This panel covers the side of a rubber track on a rental carrier. One design must serve both sides.

Datum: ground level below the panel's front end; y to the rear, z up, in mm.
- Its top edge meets a sheet-aluminium fender that runs through (0, 316), (542, 398), (592, 398) and (1047, 248).
- Three stays hold it off the track, with M6 threads at (247, 195), (409, 195) and (800, 131).
- A 70 mm roller turns behind the panel at (570, 300). It must be possible to inspect it and tighten its nut with the panel on.
- With the machine empty, the lower edge is at least 90 above ground. At the front it must leave the track's rising ramp free to meet kerbs first.
- Mud inside the track must be rinsed out with the panel on, between z = 160 and 265.

200 a year. Plates over 300 mm can't be tumbled.

A flat sheet does it, and being flat it fits either side. It is 3 mm 5052, laser-cut and welded along its top to the fender, whose line it follows exactly.

The hem runs 104 mm above the ground. At the front it climbs from y = 130 to z = 262 at the end, so a kerb reaches the track long before the panel. The hem also has a pointed notch near the middle, which reaches up to about z = 180.

An 82 mm hole on the roller's axis shows the whole end of the roller, with 6 mm all round it, and lets a socket through to its nut.

For rinsing there are 14 sloping slots, 15 mm wide and 54 mm apart, eight in front and six behind. About 28 mm of metal stays between neighbours, so the panel still hangs together as one sheet. Three 6.6 mm holes take the stays' screws.

At 1,047 mm long it can't be tumbled; a router breaks its edges before coating.

CAD program (FreeCAD, mm):

```python
"""Skirt. x runs to the rear and y up; the origin is at ground level, 600 behind the panel's front end."""

import FreeCAD as App
import Part
from FreeCAD import Vector

CLEAR = {3: 3.4, 4: 4.5, 5: 5.5, 6: 6.6, 8: 9, 10: 11, 12: 13}  # clearance holes
SIDE_THREAD = 6
SKIRT_T = 3
ROOF_LINE = [(-600, 316), (-58, 398), (-8, 398), (447, 248)]
SKIRT_HEM = [(365, 104), (88, 104), (-20, 180), (-115, 104), (-470, 104), (-600, 262)]
PORT, PORT_D = (-30, 300), 82
SLOT_W, SLOT_PITCH, SLOT_TOP, SLOT_BOTTOM, SLOT_LEAN = 15, 54, 254, 172, 64
FRONT_SLOTS, FRONT_SLOT_Y, REAR_SLOTS, REAR_SLOT_Y = 8, -534, 6, 104  # how many, and the first one's upper end
STAYS = [(-353, 195), (-191, 195), (200, 131)]


def outline(points, thickness, radius=0):
    corners = [Vector(x, y, 0) for x, y in points]
    plate = Part.Face(Part.makePolygon(corners + corners[:1])).extrude(Vector(0, 0, thickness))
    if radius:
        plate = plate.makeFillet(radius, [e for e in plate.Edges if e.BoundBox.ZLength > thickness / 2])
    return plate


def holes(*groups):
    """Cylinders: each group is (diameter, places)."""
    return [Part.makeCylinder(d / 2, SKIRT_T, Vector(x, y, 0)) for d, places in groups for x, y in places]


def slot(start, end, width):
    """Slot between the centres of its two round ends."""
    along = (end - start).normalize() * (width / 2)
    across = Vector(-along.y, along.x, 0)
    wire = Part.Wire([
        Part.LineSegment(start + across, end + across).toShape(),
        Part.Arc(end + across, end + along, end - across).toShape(),
        Part.LineSegment(end - across, start - across).toShape(),
        Part.Arc(start - across, start - along, start + across).toShape(),
    ])
    return Part.Face(wire).extrude(Vector(0, 0, SKIRT_T))


slots = [(FRONT_SLOT_Y + k * SLOT_PITCH, SLOT_LEAN) for k in range(FRONT_SLOTS)] + [(REAR_SLOT_Y + k * SLOT_PITCH, -SLOT_LEAN) for k in range(REAR_SLOTS)]
skirt = outline(ROOF_LINE + SKIRT_HEM, SKIRT_T, 2)
cutters = holes((PORT_D, [PORT]), (CLEAR[SIDE_THREAD], STAYS))
for y, lean in slots:
    cutters.append(slot(Vector(y, SLOT_TOP, 0), Vector(y + lean, SLOT_BOTTOM, 0), SLOT_W))
skirt = skirt.cut(cutters)

result = skirt
Part.show(result)
```
